A wheeled camera robot stands on four levelling casters, one near each end of two steel beams. The beams are too narrow for the casters' screws, so a part is needed between them.

- Beam above: hollow, 38.1 mm wide, 3 mm wall, 5 mm corner radius. The caster's swivel axis lies under the beam's centreline, 36.5 mm in from its closed end.
- Caster below: 73 mm square top plate with four M6 clearance holes on a 58 mm square, centred on the swivel axis.
- The M6 nuts are 10 mm across flats and must be reachable beside the beam.
- Load: up to 750 N on one caster. When rolling, the wheel may stand 48 mm to the side of the swivel axis.
- Nothing may project past the beam's end.
- Indoor use with spilled drinks; 400 a year.

The screws lie 29 mm from the beam's centreline and its side is at 19 mm, so the pad is a flange that carries load outside the beam. I make it from S235 plate, laser cut and welded to the steel beam, then powder coated with the frame.

It repeats the caster's 73 mm square, so its edge ends flush with the beam and the whole top plate bears. The four 6.6 mm holes leave the nuts' corners about 4 mm clear of the beam's side, enough for a small weld.

With the wheel out sideways, the caster's plate bears on the pad's outer edge, 17.4 mm outside the beam, and hangs on the far screws. They pull 750 × 11.5 / 65.5 = 130 N, so the edge takes 880 N. In 6.35 mm plate, 880 × 17.4 / 490 = 31 MPa. Sheet of 3 mm would also be strong enough, but the thicker plate is about nine times as stiff, which keeps the caster square. Corners are rounded to 5 mm.

The part in FreeCAD (millimetres):

```python
"""Caster pad."""

import FreeCAD as App
import Part
from FreeCAD import Vector

PLATE_1_4 = 6.35
CASTER_PLATE = 73
CASTER_HOLES = 58
CLEARANCE = {2.5: 2.9, 3: 3.4, 4: 4.5, 5: 5.5, 6: 6.6, 8: 9, 10: 11}
DOWN = Vector(0, 0, -1)
BOTH = (-1, 1)


def corners(dx, dy, z, x=0, y=0):
    return [Vector(x + i * dx / 2, y + j * dy / 2, z) for i in BOTH for j in BOTH]


def cleared(m, places, along, depth):
    return [Part.makeCylinder(CLEARANCE[m] / 2, depth, p, along) for p in places]


pad_holes = cleared(6, corners(CASTER_HOLES, CASTER_HOLES, PLATE_1_4), DOWN, PLATE_1_4)
length = CASTER_PLATE
width = CASTER_PLATE
thickness = PLATE_1_4
corner = 5

plate = Part.makeBox(length, width, thickness, Vector(-length / 2, -width / 2, 0))
upright = [
    e for e in plate.Edges
    if abs(e.Vertexes[0].Z - e.Vertexes[-1].Z) > thickness / 2
]
plate = plate.makeFillet(corner, upright)
plate = plate.cut(pad_holes)

result = plate
Part.show(result)
```
